- Carries one motor of a folding drone, and swings 104° by hand.
- Datum: on the pivot axis, x outward, z up.
- Body: a post 3.95 mm across on a pad at z = -6.5. A coil spring 5.6 mm across, pressed to 3.9 mm under a face at z = 3.3, pushes the arm down with 19 N. A sprung finger at 155°, its inner face 4.9 mm from the axis and its top at z = 3.4, should click when the arm is open.
- Motor: axis at (74.7, -6.1), base 12 mm across at z = -6.3, three M1.6 holes on a 9 mm circle. A lamp ring, 17.8 mm outside, 12.2 inside and 0.8 thick, lies flush round it.
- Five leads, 0.7 mm at most, run hidden from the motor into the body beside the post. A separate cover closes the underside.
- Load at the motor: 1 N up, 11 N mm about the vertical.
- 400,000 a year.

Hidden leads and low weight both suggest a channel that is open below. The mould's core forms it directly, and the cover closes it. ABS is strong enough: near the root, 1 N x 61 mm on about 29 mm³ gives 2 MPa.

The bar is about 11 mm deep near the root and 7.5 near the motor, with side walls of 1.5 to 1.8 mm. It slopes down to the motor seat, a 2 mm plate with a groove for the lamp ring and a slot for the leads.

At the pivot the arm becomes a flat eye, 2 mm lower than the bar. Its sleeve has a 4.1 mm bore, 0.15 mm wider than the post. A recess of 0.6 mm seats the spring, and a notch beside the sleeve lets the leads rise into the body. A tooth on the eye reaches 5.4 mm from the axis, so it pushes the finger aside by 0.5 mm and snaps past.

Three bosses take the cover's screws. A loop runs round the tip.

CAD program (FreeCAD, mm):

```python
"""Arm A."""

import math
import FreeCAD as App
import Part
from FreeCAD import Vector

WALL, THIN = 1.3, 1.1
DRAFT, FINE_DRAFT, SHUT_OFF = 1, 0.6, 3  # degrees: on walls, on fits, and where the halves of a mould meet
PILOT_D = 1.35
SMALL_BOARD_T = 0.8
MOTOR_X, BAR_Y, NECK_W, ARM_LEAN, CRANK = 74.7, -6.1, 7.6, 1.5, 39
BAR_ROOT_Y = (-11.1, -2.3)  # the bar's two sides where it leaves the crank
BAR_WALL, CRANK_WALL = 1.5, 1.8
EYE_R = 4.6
EYE_H = 6.5
EYE_PLATE = 1.6
EYE_BORE = 4.1
SLEEVE_R = 3.2
SPRING_SEAT_Z, SPRING_ROOM_D = -0.6, 5.8
SEAT_R, SEAT_Z, SEAT_PLATE, SEAT_BOTTOM_Z, LOOP_REACH, LOOP_H = 10.2, -6.3, 2, -13.2, 13, 2.8
STEP, STEP_H, BAR_CHAMFER = ((13.2, -10.1), (17, -2.1)), 2, 1
ARM_TOP = [(18, STEP_H), (65, SEAT_Z)]
ARM_UNDER = [(14, -EYE_H), (26, -10.6), (64, SEAT_BOTTOM_Z)]
COVER_T, ROOT_SCREW, SEAT_SCREW_R = 1.2, (11.7, -6.1), 6.6
CROWN_R = 4.55
LUG_SPAN = (100, 156)
TOOTH_Z, TOOTH_ANGLE, TOOTH_R, TOOTH_FLANK, TOOTH_LEAD_IN = (2.2, 3.4), 143, 5.4, 48, 30
WIRE_NOTCH = (168, 243)
MOTOR_HOLES_R = 4.5
RING_BOARD_R = (6.1, 8.9)
SIDES = (1, -1)


def slope(degrees):
    return math.tan(math.radians(degrees))


def polar(radius, degrees, x=0, y=0):
    return x + radius * math.cos(math.radians(degrees)), y + radius * math.sin(math.radians(degrees))


def along(line, x):
    """Height at x of a line given by its corners; level beyond its ends."""
    for (x0, z0), (x1, z1) in zip(line, line[1:]):
        if x0 <= x <= x1:
            return z0 + (z1 - z0) * (x - x0) / (x1 - x0)
    return line[0][1] if x < line[0][0] else line[-1][1]


def rect(x0, x1, y0, y1, r=0):
    (x0, x1), (y0, y1) = sorted((x0, x1)), sorted((y0, y1))
    return [(x0, y0, r), (x1, y0, r), (x1, y1, r), (x0, y1, r)]


def outline(points, inset=0, z=0):
    """A closed wire through corners (x, y) or (x, y, radius), anticlockwise, moved inward by inset (one value, or one a corner)."""
    corners, spots = [], [Vector(p[0], p[1], z) for p in points]
    for k, p in enumerate(points):
        a = (spots[k] - spots[k - 1]).normalize()
        b = (spots[(k + 1) % len(spots)] - spots[k]).normalize()
        by, turn = inset[k] if isinstance(inset, list) else inset, math.atan2(a.cross(b).z, a.dot(b))
        inward = Vector(-a.y - b.y, a.x + b.x, 0).normalize()
        spot = spots[k] + inward * (by / math.cos(turn / 2))
        r = max(p[2] - math.copysign(1, turn) * by, 0.2) if len(p) > 2 and p[2] else 0
        run = r * math.tan(abs(turn) / 2)
        centre = spot + inward * math.copysign(r / math.cos(turn / 2), turn)
        start, middle, end = spot - a * run, centre - inward * math.copysign(r, turn), spot + b * run
        if corners and r and (centre - corners[-1][3]).Length < 1e-6:  # the same arc goes on
            corners[-1] = (corners[-1][0], start, end, centre)
        else:
            corners.append((start, middle, end, centre))
    edges = []
    for before, (start, middle, end, centre) in zip(corners[-1:] + corners, corners):
        if (start - before[2]).Length > 1e-6:
            edges.append(Part.LineSegment(before[2], start).toShape())
        if (end - start).Length > 1e-6:
            edges.append(Part.Arc(start, middle, end).toShape())
    return Part.Wire(edges)


def drawn(points, z0, z1, lean=DRAFT):
    """A drafted extrusion: the outline holds at z0 and narrows by lean toward z1."""
    foot = outline(points, 0, z0)
    if lean:
        return Part.makeLoft([foot, outline(points, abs(z1 - z0) * slope(lean), z1)], True, True)
    return Part.Face(foot).extrude(Vector(0, 0, z1 - z0))


def pin(x, y, z0, z1, d, lean=0):
    """A round boss or core pin: d across at z0, narrowing by lean toward z1."""
    foot, way, h = Vector(x, y, z0), Vector(0, 0, z1 - z0), abs(z1 - z0)
    if lean:
        return Part.makeCone(d / 2, d / 2 - h * slope(lean), h, foot, way)
    return Part.makeCylinder(d / 2, h, foot, way)


def spun(shape, degrees):
    """A copy turned about the z axis."""
    return shape.rotated(Vector(0, 0, 0), Vector(0, 0, 1), degrees)


def turned(profile):
    """A solid of revolution about Z from its half section: (radius, z)."""
    section = Part.Face(outline(profile).rotated(Vector(0, 0, 0), Vector(1, 0, 0), 90))
    return section.revolve(Vector(0, 0, 0), Vector(0, 0, 1), 360)


def sector(a0, a1, z0, z1):
    """All round the z axis between two angles, as far as a hinge reaches."""
    return drawn([(0, 0), polar(9, a0), polar(9, (a0 + a1) / 2), polar(9, a1)], z0, z1, 0)


def bar_side(side, x):
    return along([(8, BAR_ROOT_Y[side > 0]), (MOTOR_X - SEAT_R, BAR_Y + side * NECK_W / 2)], x)


def arm_outline():
    """The whole arm in plan: the eye, the crank and the bar, which flares into the round motor seat."""
    corner = lambda side: polar(EYE_R * math.sqrt(2), 180 - CRANK - 45 * side)
    bend = lambda side: (corner(side)[0] + (corner(side)[1] - BAR_ROOT_Y[side > 0]) / slope(CRANK), BAR_ROOT_Y[side > 0])
    flare = 50
    neck = MOTOR_X - (SEAT_R - NECK_W / 2 * math.cos(math.radians(flare))) / math.sin(math.radians(flare))
    seat = [(*polar(SEAT_R / math.cos(math.radians(35)), a, MOTOR_X, BAR_Y), SEAT_R) for a in (-105, -35, 35, 105)]
    return [(*corner(1), EYE_R), (*corner(-1), EYE_R), (*bend(-1), 4),
            (neck, BAR_Y - NECK_W / 2, 4.5), *seat, (neck, BAR_Y + NECK_W / 2, 4.5), (*bend(1), 7)]


def band(lower, upper):
    """All between two side-view lines, across the whole arm."""
    ends = lambda line: [(-40, line[0][1]), *line, (130, line[-1][1])]
    return drawn(ends(lower) + ends(upper)[::-1], -50, 50, 0).rotated(Vector(0, 0, 0), Vector(1, 0, 0), 90)


def arm_walls(part=1, plus=0):
    """The wall's thickness at each corner of the outline: thin round the eye and the seat, thickest outside the crank."""
    return [part * wall + plus for wall in (THIN, THIN, CRANK_WALL, BAR_WALL, *[THIN] * 4, BAR_WALL, BAR_WALL)]


def arm_prism(part):
    return Part.makeLoft([outline(arm_outline(), arm_walls(part, (z + EYE_H) * slope(ARM_LEAN)), z) for z in (SEAT_BOTTOM_Z - 1, 3)], True, True)


def arm_room():
    """The wire channel, and the eye's open back."""
    roof_line = [(19, -EYE_PLATE), (22, along(ARM_TOP, 22) - WALL), (ARM_TOP[1][0], SEAT_Z - SEAT_PLATE)]
    back = drawn([(-8, -8), (SLEEVE_R + 0.8, -8), (SLEEVE_R + 0.8, 0), (1, 0), (1, 8), (-8, 8)], -EYE_PLATE, -EYE_H - 1, -SHUT_OFF)
    return [arm_prism(1).common(band([(0, -20)], roof_line)), spun(back, -CRANK)]


def detent_tooth():
    """A lug on the eye, and the tooth that overhangs from its top."""
    (z, top), root = TOOTH_Z, CROWN_R - 0.3
    lug = turned([(SLEEVE_R, -EYE_PLATE), (CROWN_R - 0.05, -EYE_PLATE), (CROWN_R, z), (CROWN_R - 0.02, top), (SLEEVE_R + 0.1, top)])
    lug = lug.common(sector(*LUG_SPAN, -EYE_H, top))
    hold, lead_in = ((TOOTH_R - root) / slope(a) for a in (TOOTH_FLANK, TOOTH_LEAD_IN))
    apex = TOOTH_R + 0.4 / math.cos(math.radians((TOOTH_FLANK + TOOTH_LEAD_IN) / 2)) - 0.4
    plan = [(apex, 0, 0.4), (root, hold), (root - 0.5, hold), (root - 0.5, -lead_in), (root - 0.15, -lead_in)]
    return [lug, spun(drawn(plan, z, top, 0), TOOTH_ANGLE)]


def cover_screws():
    return [ROOT_SCREW] + [polar(SEAT_SCREW_R, a, MOTOR_X, BAR_Y) for a in (60, -60)]


def motor_screws():
    return [polar(MOTOR_HOLES_R, a, MOTOR_X, BAR_Y) for a in (0, 120, 240)]


def make_arm_a():
    arm = arm_prism(0).common(band(ARM_UNDER, ARM_TOP))
    (x0, y0), (x1, y1) = STEP
    arm = arm.cut(drawn([(-15, 2 * y0 - y1), (2 * x0 - x1, 2 * y0 - y1), (3 * x1 - 2 * x0, 3 * y1 - 2 * y0), (-15, 3 * y1 - 2 * y0)], 0, STEP_H + 1, -45))
    for s in SIDES:  # bevels along the top of the bar, which run out at the seat
        sections = []
        for x, bevel in ((12, BAR_CHAMFER), (60, BAR_CHAMFER), (66, -0.9)):
            top = STEP_H + (x - ARM_TOP[0][0]) * (SEAT_Z - STEP_H) / (ARM_TOP[1][0] - ARM_TOP[0][0])
            y = bar_side(s, x) - s * (top + EYE_H) * slope(ARM_LEAN)
            corners = [Vector(x, y - s * (bevel + 1), top + 1), Vector(x, y + s * 2, top + 1), Vector(x, y + s * 2, top - bevel - 2 + 1.6 * (bevel < 0))]
            sections.append(Part.makePolygon(corners + corners[:1]))
        arm = arm.cut(Part.makeLoft(sections, True, True))

    # Guard loop round the tip of the seat
    loop = [(0, -SEAT_R - 0.6, 1), (LOOP_REACH + 0.6, -7.2, 9), (LOOP_REACH + 0.6, 7.2, 9), (0, SEAT_R + 0.6, 1)]
    guard = drawn(loop, SEAT_BOTTOM_Z, SEAT_BOTTOM_Z + LOOP_H, 0)
    window = [(SEAT_R + 0.4, 0.5, 0.3), (LOOP_REACH - 0.4, 0.5, 0.3), (12, 3.6, 3), (9.8, 6.2, 0.4), (9, 5.5, 0.3), (10.2, 3.1, 3)]
    for s in SIDES:
        hole = [(x, s * y, r) for x, y, r in window][::s]  # anticlockwise on both sides
        guard = guard.cut(drawn(hole, SEAT_BOTTOM_Z - 1, SEAT_BOTTOM_Z + LOOP_H, 0))
    arm = arm.fuse(guard.translated(Vector(MOTOR_X, BAR_Y, 0)))
    for room in arm_room():
        arm = arm.cut(room)

    # Eye: the notch for the leads, the sleeve with its webs to the wall and to the root's boss, the detent's tooth, the spring's seat and the bore with its lead-in
    arm = arm.cut(sector(*WIRE_NOTCH, 1, -EYE_PLATE).cut(pin(0, 0, 1, -EYE_PLATE, 2 * SLEEVE_R)))
    arm = arm.fuse(spun(pin(0, 0, -EYE_PLATE, -EYE_H, 2 * SLEEVE_R, FINE_DRAFT), 198))  # the cone's seam lies in the web
    arm = arm.fuse(spun(drawn(rect(1.1, 2.3, 1.5, EYE_R - 0.6), -EYE_PLATE + 0.2, -EYE_H, FINE_DRAFT), -CRANK))
    to_boss = math.degrees(math.atan2(ROOT_SCREW[1], ROOT_SCREW[0]))
    arm = arm.fuse(spun(drawn(rect(SLEEVE_R - 0.6, math.hypot(*ROOT_SCREW) - 1, -0.55, 0.55), -EYE_PLATE + 0.2, -EYE_H + COVER_T + 0.1, FINE_DRAFT), to_boss))
    arm = arm.fuse(detent_tooth())
    arm = arm.cut([pin(0, 0, SPRING_SEAT_Z, 0, SPRING_ROOM_D), sector(*WIRE_NOTCH, 1, SPRING_SEAT_Z)])
    arm = arm.cut([pin(0, 0, SPRING_SEAT_Z, -EYE_H, EYE_BORE, -FINE_DRAFT), pin(0, 0, -EYE_H, -EYE_H + 0.5, EYE_BORE + 0.7, 45)])

    # Bosses for the cover, pierced right through
    for x, y in cover_screws():
        foot, root = along(ARM_UNDER, x) + COVER_T, (x, y) == ROOT_SCREW
        top = -1 if root else SEAT_Z - SEAT_PLATE + 0.5
        tie = polar(3.1 if root else 3, 75 if root else math.copysign(60, y - BAR_Y), x, y)
        angle = math.degrees(math.atan2(tie[1] - y, tie[0] - x))
        boss = pin(0, 0, foot, top, 3.2, -DRAFT)
        web = drawn(rect(0, math.dist(tie, (x, y)), -0.9, 0.9), foot, top, -DRAFT)
        arm = arm.fuse([spun(shape, angle).translated(Vector(x, y, 0)) for shape in (boss, web)])
        arm = arm.cut(pin(x, y, foot, 1, PILOT_D))
    arm = arm.cut(pin(*ROOT_SCREW, -0.3, 1, 2))

    # Motor seat: ring for the light board, screw holes and slot for the leads
    ring = pin(MOTOR_X, BAR_Y, SEAT_Z + 1, SEAT_Z - SMALL_BOARD_T, 2 * RING_BOARD_R[1] + 0.3)
    arm = arm.cut(ring.cut(pin(MOTOR_X, BAR_Y, SEAT_Z + 1, SEAT_Z - 1, 2 * RING_BOARD_R[0] - 0.3)))
    arm = arm.cut([pin(x, y, SEAT_Z, SEAT_Z - SEAT_PLATE, 1.8) for x, y in motor_screws()])
    arm = arm.cut(drawn(rect(MOTOR_X - 8.4, MOTOR_X - 2.5, BAR_Y - 1.8, BAR_Y + 1.8, 1), SEAT_Z, SEAT_Z - SEAT_PLATE - 0.5, 0))
    return arm.removeSplitter()


result = make_arm_a()
Part.show(result)
```
